A robot's wrist block hangs in a fork. A reducer drives and locates it on one side; you design the stub that carries it on the other. Distances run outward from the block's side face, on the turning axis. The block has a 38 mm bore, open behind, and four M4 threads on a 49 mm circle. The fork's inner face is 2 mm away. A bearing 60 x 78 x 10 mm is already pressed into the fork, from 8 to 18 mm out, and the block is in place before your part goes in from outside. A motor lead runs through the middle, held by a rubber bush made for a 24 mm bore. The wrist turns 230° in all. Radial load reaches about 900 N. The reducer alone must fix the sideways position. 200 a year.

The order of assembly shapes this part: it has to pass through the bearing and bolt to the block behind it. So it is a 60 mm journal with a 38 mm pilot on its inner end and four long M4 screws right through. The pilot is 4 mm long and fits with 0.04 mm of play, so it centres the stub but doesn't carry it. The screws' grip does that: at 3 N m each presses with about 3.75 kN, and four of them at a friction of 0.15 hold 2.2 kN against the 900 N. The pilot would catch the stub if it ever slipped.

The journal is 18.5 mm long, and a 64 mm collar follows it. The bearing ends at 18 mm, so 0.5 mm stays free, and a stub that slides in the ring can't pull against the reducer. The collar still keeps the ring from wandering off.

To be sure to slide, the seat is a little under 60 mm. The bearing's bore may be anything from 59.985 to 60.000 mm, so a seat of 60.00 mm would have no play at best, and at worst the ring would grip it by 0.015 mm and the stub could pull against the reducer. I draw the seat at 59.97 mm and have it turned to 59.96 to 59.98 mm, which gives 0.005 to 0.04 mm of play.

Because the ring may slide on its seat, I choose C45 over aluminium, which would wear there; blackening keeps rust off as long as it is oiled. Pilot and seat are turned in one chucking, so they run true to each other. The 24 mm bore takes the lead's bush and leaves 10 mm of steel inside the screw holes.

The model, in FreeCAD:

```python
"""Wrist journal."""

import math
import FreeCAD as App
import Part
from FreeCAD import Vector

CLEAR = {3: 3.4, 4: 4.5, 5: 5.5, 6: 6.6, 8: 9, 10: 11, 12: 13.5}
LEAD_IN = 0.5


def polar(r, angle):
    return r * math.cos(math.radians(angle)), r * math.sin(math.radians(angle))


def ring(pcd, count, start=0):
    return [polar(pcd / 2, start + 360 * k / count) for k in range(count)]


def turned(profile, holes):
    """A turned piece from its half section, with the holes that follow."""
    points = [Vector(r, 0, z) for r, z in profile]
    section = Part.Face(Part.makePolygon(points + points[:1]))
    piece = section.revolve(Vector(0, 0, 0), Vector(0, 0, 1), 360)
    return piece.cut(holes)


def through(t, spots, d):
    return [Part.makeCylinder(d / 2, t, Vector(x, y, 0)) for x, y in spots]


J5_BEARING_Y = (52, 62)
WRIST_W = 88
JOURNAL_PILOT = 38
WRIST_HOLES = {"journal": ring(49, 4, 45)}
JOURNAL_L = J5_BEARING_Y[1] - WRIST_W / 2 + 0.5  # the bearing floats on it; the reducer locates the wrist
JOURNAL_SEAT = 59.97  # diameter, turned to 59.96 to 59.98, as the bearing's bore is 59.985 to 60.000
JOURNAL_PROFILE = [(12, -4), (JOURNAL_PILOT / 2 - 0.52, -4), (JOURNAL_PILOT / 2 - 0.02, -3.5), (JOURNAL_PILOT / 2 - 0.02, 0),
                   (JOURNAL_SEAT / 2 - LEAD_IN, 0), (JOURNAL_SEAT / 2, LEAD_IN), (JOURNAL_SEAT / 2, JOURNAL_L), (32, JOURNAL_L),
                   (32, JOURNAL_L + 4), (13, JOURNAL_L + 4), (12, JOURNAL_L + 3)]
JOURNAL_HOLES = through(JOURNAL_L + 4, WRIST_HOLES["journal"], CLEAR[4])

result = turned(JOURNAL_PROFILE, JOURNAL_HOLES)
Part.show(result)
```
